- Closes the end of a roller axle on a weight bench and keeps the foam roller from working off.
- Axle: tube 20 mm across with a 17 mm bore. A 6 mm hole goes through both walls, 18 mm from the end.
- Roller: 100 mm across, with edges rounded at 16 mm. Its end face lies 3.5 mm inside the axle's end, and the cover's gathered neck, 24 mm across, stands 3 mm off that face.
- The foam already grips the axle, so only a stray sideways push from a foot reaches the cap.
- The owner fits it with a tap, without tools or glue, and it must then stay in.
- Bare ankles brush past it: no sharp edges.
- 40,000 a year, two per bench.

Tapped in once and meant to stay: that is a snap fit, and moulded polypropylene gives it in one piece.

A hollow stem reaches 24 mm into the axle. A 4 mm slit splits it into two prongs, so the barbs can spring inward on the way in. They stand out 0.7 mm and drop into the axle's 6 mm holes. Each has a sloping lead-in and a square catch, so a pull does not release it. Two slides in the mould form them.

The holes lie under the foam, and nothing on the round head shows where the barbs are. A tap alone may leave them beside the holes, where only friction holds the cap. The fitting instructions therefore say: tap it home, then turn it by hand, half a turn at most, until the barbs click in.

A shoulder round the stem bears on the tube's end, so the tap goes into steel and not into the barbs.

The head is 62 mm across. It hides the gathered neck and stays within the roller's flat end, which is about 66 mm wide. It is 8 mm high with a 6 mm rounded edge, and hollow behind, with walls of about 2.5 mm. Only the ring that carries the shoulder is thicker, up to 3.6 mm: it cools last and may leave a faint sunken ring on the face.

The rim's outer back edge stands 3.5 mm off the roller's end, where a bare ankle can catch it, so it has a 1 mm radius. The mould's halves therefore meet on the rim's side, 1 mm from the back, and must leave no flash there.

The model, in OpenSCAD:

```openscad
// Roller cap. The axle's end bears on z = 0. The stem is slit, so that its two barbs can spring.

$fn = 192;
eps = 0.01;

AXLE_TUBE = [20, 1.5];
// moulded wall and draft; barbs snap into holes in the tubes
PLASTIC = 2.5;
DRAFT = 1;
BARB = 0.7;
BARB_HOLE = 6;
BUTTON_D = 62;
BUTTON_H = 8;
STEM_L = 24;
STEM_BARB_AT = 18;

r = BUTTON_D / 2;
hub = AXLE_TUBE[0] / 2;
inside = BUTTON_H - PLASTIC;
stem = hub - AXLE_TUBE[1];

function xy(corner) = [corner[0], corner[1]];
function unit(v) = v / norm(v);

// The arc that rounds corner b between its neighbours a and c.
function fillet(a, b, c, radius, steps = 24) =
    let (
        u = unit(a - b),
        v = unit(c - b),
        half = acos(u * v) / 2,
        centre = b + unit(u + v) * radius / sin(half),
        start = b + u * radius / tan(half) - centre,
        from = atan2(start[1], start[0]),
        sweep = -sign(cross(u, v)) * (180 - 2 * half)
    )
    [for (i = [0 : steps])
        let (angle = from + sweep * i / steps)
        centre + radius * [cos(angle), sin(angle)]];

// An outline through corners [x, y] or [x, y, radius].
module rounded(corners) {
    n = len(corners);
    polygon([
        for (i = [0 : n - 1])
            each len(corners[i]) == 3
                ? fillet(xy(corners[(i + n - 1) % n]), xy(corners[i]), xy(corners[(i + 1) % n]), corners[i][2])
                : [corners[i]]
    ]);
}

// A round barb for this hole in a wall at x = 0. Its lead-in is below, and its square catch above.
module pip(hole) {
    r = hole / 2 - 0.5;
    intersection() {
        rotate([90, 0, 0])
            linear_extrude(height = 2 * r, center = true)
                polygon([[-1, -r], [-0.3, -r], [BARB, 0], [BARB, r], [-1, r]]);
        rotate([0, 90, 0])
            cylinder(h = 4, r = r, center = true);
    }
}

module profile() {
    rounded([
        [0, inside], [stem - 2.1, inside, 1], [stem - 1.8, -STEM_L], [stem - 0.8, -STEM_L],
        [stem - 0.2, 2 - STEM_L], [stem, 0], [hub - 0.3, 0],
        [hub, inside, 1], [r - PLASTIC - 0.3, inside, 3.5], [r - PLASTIC, 0],
        [r, 0, 1], [r - 0.4, BUTTON_H, 6], [0, BUTTON_H]
    ]);
}

module slit() {
    top = 2 - (STEM_L - 2) * tan(DRAFT);
    rotate([90, 0, 0])
        linear_extrude(height = 2 * hub, center = true)
            polygon([[-2, -STEM_L - eps], [2, -STEM_L - eps], [top, -2], [-top, -2]]);
}

module barb() {
    translate([stem, 0, -STEM_BARB_AT])
        pip(BARB_HOLE);
}

module cap() {
    difference() {
        rotate_extrude()
            profile();
        slit();
    }
    for (angle = [0, 180])
        rotate([0, 0, angle])
            barb();
}

cap();
```
